- One spring with two jobs in a ratcheting cutter: it presses the drive pawl into the blade's teeth and spreads the handles after each squeeze.
- Datum: the pawl pin's axis, handles closed; x toward the blade's teeth, y toward the hook.
- Pin: 5.88 mm. The pawl's cheeks stand 8 mm apart on it.
- Handle end: the inner face of the handle's back wall at x = −6.2, between y = −4 and −11.
- Pawl end: the underside of the pawl's web, at its rear edge near (11, −9), to be pushed toward +y.
- Motion: from closed, the pawl turns 40° against the handle in the direction that the spring pushes, and 3° the other way.
- Torque: 70 Nmm or more throughout, since the handle's own weight takes 59.
- Greased; plastic dust. 40,000 a year.

The torque must last over 43° of swing, so the spring is wound well past its seat: 85° with the handles closed. It is 1.1 mm spring steel wire, 5.4 turns on a 7.8 mm mean diameter, about 1.84 Nmm per degree with the legs counted in. That gives 156 Nmm closed and 45 × 1.84 = 83 Nmm after the 40° swing. This is above the handle's weight, but not by much.

The coil is 7.3 mm long, between cheeks 8 mm apart, and its 6.7 mm bore clears the pin. At the tightest point the wire's nominal stress is 162 × 32 / (π × 1.1³) = 1,240 MPa.

Both legs are straight and only lean on their seats, 9 mm to the handle's wall and 16.5 mm to the web. The spring therefore needs no hooks or holes, and the pin alone holds it.

CAD program (CadQuery, mm):

```python
"""Drive pawl spring, drawn wound, as it sits with the handles closed.

Free, its coil wraps 1850° and not 1935°, on a mean diameter of 8.16 mm: wind it to that.
Z is the pawl pin's axis. To bring the spring to the brief's x and y, turn it 180° about X, then 168.2° about Z.
"""

from math import cos, radians, sin
import cadquery as cq


def polar(r, angle, about=(0, 0)):
    return about[0] + r * cos(radians(angle)), about[1] + r * sin(radians(angle))


DRIVE_SPRING = (1.1, 3.9, 1.15, 9, 1935, 16.5, None, 85)  # also spreads the handles


def spring_path(spring):
    """A torsion spring's middle line. The first leg runs along +Y onto the coil."""
    _, r, lead, first, wrap, second, _, _ = spring
    coil = cq.Wire.makeHelix(lead, lead * wrap / 360, r).Edges()[0]
    end = coil.endPoint()
    knee = end + cq.Vector(*polar(second, wrap + 90), 0)
    return cq.Wire.assembleEdges(
        [
            cq.Edge.makeLine(cq.Vector(r, -first, 0), cq.Vector(r, 0, 0)),
            coil,
            cq.Edge.makeLine(end, knee),
        ]
    )


spring = DRIVE_SPRING

path = spring_path(spring)
result = (
    cq.Workplane("ZX", origin=(spring[1], -spring[3], 0))
    .circle(spring[0] / 2)
    .sweep(path, transition="transformed")
)
```
